A belt pulley outside a robot's wrist hub must drive a spur gear inside the wrist. This shaft connects them. The datum is the hub's inner end, with z outward to the pulley.

- Bearings: 10 × 19 × 5 at z = 0 to 5, and 8 × 19 × 6 at z = 13 to 19, slid on from the pulley's end and preloaded with 60 N.
- A lip seal for a 10 mm shaft at z = 6 to 10 keeps the gear's grease from the belt.
- Pulley: bore 8 mm with a flat 3.2 mm from the centre, from z = 19 to 27, held by an M4 end screw.
- Driven gear: module 1, 36 teeth, 20° pressure angle, axis 28 mm away, face from z = −7.5 to −1.5. The room round this shaft's end is 24 mm across, with its floor at z = −8.
- Peak torque 1.3 N m, both ways; up to 5,700 rpm.
- Yearly need: 3,000.

A centre distance of 28 mm with a 36-tooth partner leaves 20 teeth here, 22 mm over the tips, which clears the room by 1 mm all round. Only 0.5 mm lies between the gear and the room's floor, too little for a nut, so gear and shaft are one piece.

Teeth decide the material. The tooth force is 1.3 N m / 10 mm = 130 N, and the root stress about 130 / (6 × 1 × 0.32) = 68 MPa. That is low, but the flanks run fast and reverse often, so I use 16MnCr5, hobbed and case hardened. The seal's track is hardened in the same step.

Behind the gear a 12.5 mm collar, 1.5 mm long, stops the first bearing. The shaft then steps down from 10 to 8 mm, so everything slides on from the pulley's end. The second bearing's seat stops 0.3 mm short of its face, and the M4 screw, in a thread 8 mm deep, clamps pulley and bearing against the shoulder. The journals are ground last.

CAD program (CadQuery, mm):

```python
"""Turn shaft. z = 0 lies 15 mm outward of the brief's datum, the hub's inner end, which is at z = -15 here; z runs outward to the pulley."""

import math
import cadquery as cq

LEAD_IN = 0.5  # largest chamfer on the shaft's edges
SLIP = 0.04
SMALL_SNUG = 0.004
NIP = 0.3
PITCH = {3: 0.5, 4: 0.7, 5: 0.8, 6: 1, 8: 1.25, 10: 1.5, 12: 1.75, 20: 2.5}
TAP_DRILL = {3: 2.5, 4: 3.3, 5: 4.2, 6: 5, 8: 6.8, 10: 8.5, 12: 10.2, 20: 17.5}
# bore, od, width
HUB_BEARING = (10, 19, 5)
PULLEY_BEARING = (8, 19, 6)
HUB_SEAL = (10, 17, 4)
FORE_FLOOR = 61
HUB_T = 4
HUB_L = 19
SHAFT_END = 8
SHAFT_END_L = 8
SHAFT_FLAT = 3.2
GEAR_MODULE = 1
GEAR_TEETH = (20, 36, 24)
GEAR_W = 6
GEAR_LID = 45


def polar(r, angle):
    return r * math.cos(math.radians(angle)), r * math.sin(math.radians(angle))


def revolved(points):
    """A solid about z from (radius, z) corners."""
    return cq.Workplane("XZ").polyline(points).close().revolve(360, (0, 0, 0), (0, 1, 0))


def gear(teeth, z, backlash=0.08):
    """A spur gear with involute teeth of 20 degrees, one of them on +x, and chamfered tips."""
    pitch_r, pressure = teeth * GEAR_MODULE / 2, math.radians(20)
    base_r, tip_r, root_r = pitch_r * math.cos(pressure), pitch_r + GEAR_MODULE, pitch_r - 1.25 * GEAR_MODULE
    low = max(base_r, root_r + 0.2)

    def involute(angle):
        return math.tan(angle) - angle

    def half(r):
        return math.degrees((math.pi * GEAR_MODULE / 2 - backlash) / (2 * pitch_r) + involute(pressure) - involute(math.acos(min(1, base_r / r))))

    def flank(r, side, n):
        return polar(r, n * 360 / teeth + side * half(r))

    outline = cq.Workplane("XY", origin=(0, 0, z)).moveTo(*flank(root_r, -1, 0))
    for k in range(teeth):
        outline = (
            outline.lineTo(*flank(low, -1, k))
            .threePointArc(flank(pitch_r, -1, k), flank(tip_r, -1, k))
            .threePointArc(flank(tip_r, 0, k), flank(tip_r, 1, k))
            .threePointArc(flank(pitch_r, 1, k), flank(low, 1, k))
            .lineTo(*flank(root_r, 1, k))
            .lineTo(*flank(root_r, -1, k + 1))
        )

    # two 45 degree cones that meet outside the teeth
    rim = tip_r - LEAD_IN
    bevel = revolved([(0, z), (rim, z), (rim + GEAR_W / 2, z + GEAR_W / 2), (rim, z + GEAR_W), (0, z + GEAR_W)])
    return outline.close().extrude(GEAR_W).intersect(bevel)


HUB_END, EAR_FACE = HUB_T - HUB_L, GEAR_LID - FORE_FLOOR  # the hub's inner end, and the wrist's face 1 mm further in, from which the gear is placed
HUB_OUTER = HUB_T - PULLEY_BEARING[2]
SHAFT_TIP, COLLAR_D = HUB_T + SHAFT_END_L, 12.5
COLLAR_CHAMFER, SEAL_CHAMFER = 0.4, 0.3

GEAR_TOP = EAR_FACE - 0.5
BEARING_END = HUB_END + HUB_BEARING[2]
SHOULDER = HUB_T - NIP
TIP = SHAFT_TIP - NIP

collar_r = COLLAR_D / 2
bearing_r = (HUB_BEARING[0] + SMALL_SNUG) / 2
seal_r = (HUB_SEAL[0] - SLIP) / 2
pulley_r = (PULLEY_BEARING[0] + SMALL_SNUG) / 2
end_r = (SHAFT_END - 0.02) / 2

shaft = revolved([
    (0, GEAR_TOP),
    (collar_r, GEAR_TOP),
    (collar_r, HUB_END - COLLAR_CHAMFER),
    (collar_r - COLLAR_CHAMFER, HUB_END),
    (bearing_r, HUB_END),
    (bearing_r, BEARING_END),
    (seal_r, BEARING_END),
    (seal_r, HUB_OUTER - SEAL_CHAMFER),
    (seal_r - SEAL_CHAMFER, HUB_OUTER),
    (pulley_r, HUB_OUTER),
    (pulley_r, SHOULDER),
    (end_r, SHOULDER),
    (end_r, TIP - LEAD_IN),
    (end_r - LEAD_IN, TIP),
    (0, TIP),
])
shaft = shaft.union(gear(GEAR_TEETH[0], GEAR_TOP - GEAR_W))

# flat for the pulley
pulley_flat = cq.Workplane("XY", origin=(SHAFT_FLAT, 0, SHOULDER)).box(2, 40, 20, centered=(False, True, False))
shaft = shaft.cut(pulley_flat)

# M4 tap in the shaft's end, 8 deep, drilled three pitches deeper
end_face = cq.Workplane("XY", origin=(0, 0, TIP))
shaft = shaft.cut(end_face.circle(TAP_DRILL[4] / 2).extrude(-(8 + 3 * PITCH[4])))
shaft = shaft.cut(end_face.circle(4 / 2).extrude(-8))

result = shaft
```
